- One sheet of the stacked steel core of a small torque motor. It carries the field between 24 coils and a magnet rotor.
- Datum: the motor's axis, with a coil centred at 0 degrees and every 15 degrees from there.
- Rotor inside: 57 mm over 28 magnets, turning at up to 4,368 rpm.
- Housing outside: bored for a 104 mm core, with room for glue. Pins of 3 mm stand at 0, 90, 180 and 270 degrees, 52.3 mm from the axis.
- Slots receive a fused powder coat 0.25 mm thick. Over it, a winding needle and 1.8 mm keys must pass the slot openings, and parts reach out to 48.7 mm radius.
- Each coil drives up to 540 ampere-turns at peak.
- Stack mass matters, as the motor rides on a robot arm.
- 185,000 a year.

Fourteen pole pairs at 4,368 rpm give 1,020 Hz, so I take electrical steel of 0.35 mm; eddy loss in 0.5 mm sheet would be double. At 185,000 a year a progressive die pays.

The 58 mm bore leaves a 0.5 mm air gap. Slot floors at 49 mm radius clear the parts in the slots once coated, and leave a 3 mm yoke. That suits the teeth, whose flux splits two ways from a 5.6 mm root. Their necks are only 3.6 mm: stray flux across the slot adds up toward the root at peak current, so the width goes there.

Shoes 5.2 mm wide leave 2.4 mm between them, or 1.9 mm over the coat, enough for the keys. Their corners behind the bore are rounded by 0.3 mm, because powder thins on sharp edges. The pin grooves are 1.2 mm deep and lie behind teeth, where the yoke carries least flux.

CAD program (FreeCAD, mm):

```python
"""Lamination."""

import math

import FreeCAD as App
import Part
from FreeCAD import Vector

CORE_D = 104  # ground seat, bonded into the joint's housing
BORE_D = 58  # 0.5 of air gap to the rotor of 57
SLOT_D = 98  # over the slot bottoms
TEETH = 24
SHEET = 0.35
NECK_W, ROOT_W = 3.6, 5.6  # the tooth widens to its root, where the slot's stray flux adds at peak current
SHOE_W, SHOE_LIP, SHOE_T = 5.2, 0.4, 0.65  # width; depth behind the bore at the lips and at the neck
NECK_AT = BORE_D / 2 + SHOE_T
TAPER = (ROOT_W - NECK_W) / (SLOT_D / 2 - NECK_AT)
ROOT_R, SHOE_R = 0.5, 0.3
GROOVES, GROOVE_D, GROOVE_DEPTH = 4, 3, 1.2  # for 3 mm pins against turning
GROOVE_AT = CORE_D / 2 - GROOVE_DEPTH + GROOVE_D / 2


def tooth_width(x):
    return NECK_W + TAPER * (x - NECK_AT)


def polar(shape, count):
    return [shape.rotated(Vector(0, 0, 0), Vector(0, 0, 1), i * 360 / count) for i in range(count)]


def upright_edges(shape):
    return [e for e in shape.Edges if e.BoundBox.ZLength > SHEET / 2]


def tooth_outline():
    """One tooth along +X, running on into the bore and into the yoke."""
    bore, end = BORE_D / 2, SLOT_D / 2 + 1
    half = [(bore - 1, SHOE_W / 2), (bore + SHOE_LIP, SHOE_W / 2), (bore + SHOE_T, NECK_W / 2), (end, tooth_width(end) / 2)]
    points = [Vector(x, -y, 0) for x, y in half] + [Vector(x, y, 0) for x, y in half[::-1]]
    tooth = Part.Face(Part.makePolygon(points + points[:1])).extrude(Vector(0, 0, SHEET))
    return tooth.makeFillet(SHOE_R, [e for e in upright_edges(tooth) if bore < e.CenterOfMass.x < bore + 1])


def core_outline():
    """Yoke and teeth, before the bore and the grooves are cut."""
    tooth = tooth_outline()
    core = Part.makeCylinder(CORE_D / 2, SHEET).cut(Part.makeCylinder(SLOT_D / 2, SHEET))
    core = core.multiFuse(polar(tooth, TEETH)).removeSplitter()
    roots = [
        e for e in upright_edges(core)
        if abs(math.hypot(e.CenterOfMass.x, e.CenterOfMass.y) - SLOT_D / 2) < 0.01
    ]
    return core.makeFillet(ROOT_R, roots)


lamination = core_outline()
lamination = lamination.cut(Part.makeCylinder(BORE_D / 2, SHEET + 2, Vector(0, 0, -1)))
groove = Part.makeCylinder(GROOVE_D / 2, SHEET + 2, Vector(GROOVE_AT, 0, -1))
for cutter in polar(groove, GROOVES):
    lamination = lamination.cut(cutter)

result = lamination.removeSplitter()
Part.show(result)
```
